- When power fails, a sprung pin drops beside this wheel and stops it; the wheel then slips between two friction rings and brings a robot's motor to rest.
- Shaft sleeve: 22 mm outside; the wheel turns freely on it.
- Friction rings: 22.4 mm inside, 26.8 mm outside, one on each face, pressed together with 62 N, friction 0.35 to 0.45.
- Pin: 2.5 mm thick, parallel to the shaft, centre 17.5 mm from its axis.
- Fixed pins stand round the wheel, their nearest surface 19.7 mm from the axis.
- The motor may turn by 70° at most before it is caught. Top speed 3,000 rpm.
- The spring has little travel: thickness within ±0.03 mm.
- Dry, no grease. Quantity: 2,000 a year.

Six teeth stand 60° apart, inside the 70° allowed. More teeth would catch sooner but leave the pin less time to drop. At 3,000 rpm the pin's circle passes at 5.5 m/s, and the 11.8 mm of free gap lasts about 2 ms. Twelve teeth would leave about 0.5 ms.

The tips reach a radius of 18.3 mm, 1.4 mm short of the fixed pins. The body ends at 15.5 mm, so the sprung pin clears it by 0.75 mm.

The clutch slips at 2 × 0.45 × 62 N × 12.3 mm = 0.69 N m at most, which puts 39 N on a tooth. With a lever of 2 mm, a tooth 4 mm wide and 1.2 mm thick bends by 24 MPa. The blow when the pin lands is far harder. At 3,000 rpm the wheel alone carries 0.04 J; if tooth and pin together give by about 0.06 mm, the force peaks near 1,300 N and bends the tooth by some 810 MPa. Full-hard 301 yields at about 965 MPa, so little is left: the strip must be full hard, and repeated stops from top speed must be tried, on wheel and pin, before the series is cut. The roots are rounded to 0.8 mm.

The wheel is laser-cut from 301 spring strip. Precision strip brings the ±0.03 mm with it, so the faces need no grinding. The bore is 22.3 mm, for free running on the sleeve.

The model, in FreeCAD:

```python
"""Medium brake wheel."""

import math
import FreeCAD as App
import Part
from FreeCAD import Vector

STAR_T = 1.2
STAR_TOOTH = 2.8
SLEEVE_T = 1
CLUTCH_PLAY = 0.3

shaft = 20
brake = 17.5

star_r = brake - 2
star = Part.makeCylinder(star_r, STAR_T)

# One tooth on +x, its outer corners rounded
tooth = Part.makeBox(2 * STAR_TOOTH, 4, STAR_T, Vector(star_r - STAR_TOOTH, -2, 0))
corners = [e for e in tooth.Edges
           if abs(e.CenterOfMass.z - STAR_T / 2) < 0.01
           and abs(e.CenterOfMass.x - (star_r + STAR_TOOTH)) < 0.01]
tooth = tooth.makeFillet(0.5, corners)

teeth = [tooth.rotated(Vector(0, 0, 0), Vector(0, 0, 1), 60 * k) for k in range(6)]
wheel = star.multiFuse(teeth).removeSplitter()

# Roots of the teeth, where their sides meet the disc
roots = [e for e in wheel.Edges
         if abs(e.CenterOfMass.z - STAR_T / 2) < 0.01
         and abs(math.hypot(e.CenterOfMass.x, e.CenterOfMass.y) - star_r) < 0.01]
wheel = wheel.makeFillet(0.8, roots)

wheel = wheel.cut(Part.makeCylinder((shaft + CLUTCH_PLAY) / 2 + SLEEVE_T, STAR_T + 2, Vector(0, 0, -1)))

result = wheel
Part.show(result)
```
